Four of these turn at 12 rpm in the bottom of an ice bin and carry ice round to its outlets. Heights are from the bin's floor, radii from the shaft.

Each is carried by a stainless hub, 50 mm across, from z = 20 to 65. Round the shaft lies a seal ring of radius 65, 19 mm high. The floor is flat to radius 230, then rises at 45 degrees. The bin's rear wall leans over the floor: it is 287 mm from the axis at z = 0 and comes 0.58 mm nearer for each mm of height. A disk covers the hub from z = 65, and its skirt, at radius 112 to 116, hangs down to z = 54.

Sweep close, but the floor may sag 0.5 mm. The motor can put its full 50 N·m on a single paddle through a lump at the tip. It touches food ice. Yearly need: 8,000.

A lump at the 250 mm tip radius pushes back with 50 / 0.25 = 200 N. At the hub that makes 200 × 225 = 45 N·m across the plate. With a root 41 mm high, 8 mm stainless 304 sees 45,000 / 437 = 103 MPa, about half its yield; 6 mm would see 183. A flat shape needs no tool, so it is laser cut, tumbled to take off sharp edges, and passivated after welding.

The outline follows its neighbours. The root's lower edge is at z = 22, over the seal ring, and drops to z = 7 beyond radius 82 to sweep the floor. The outer corner runs up beside the 45 degree wall. Above it a horn rises to z = 110 and leans inwards like the rear wall, which it clears by 12 mm; it lifts ice that a flat bar would slide under. The top steps down to z = 42 before the disk's skirt. The root is 2 mm short of the hub at each end, for the weld.

The model, in CadQuery:

```python
"""Paddle."""

import cadquery as cq

HUB_D = 50
HUB_Z = 20
HUB_LENGTH = 45
PADDLE = 8

low, high = HUB_Z + 2, HUB_Z + HUB_LENGTH - 2

# Rounded corners: x, z, radius
tip = [(226, 7, 12), (250, 32, 8), (210, 110, 8), (184, 98, 8), (190, 42, 15)]
corners = [(72, low, 5), (82, 7, 5), *tip, (108, 42, 20), (88, high, 12)]

paddle = (
    cq.Workplane("XZ")
    .polyline([(HUB_D / 2, low), *[(x, z) for x, z, _ in corners], (HUB_D / 2, high)])
    .close()
    .extrude(PADDLE / 2, both=True)
)
for x, z, radius in corners:
    paddle = paddle.edges("|Y").edges(cq.selectors.NearestToPointSelector((x, 0, z))).fillet(radius)

result = paddle
```
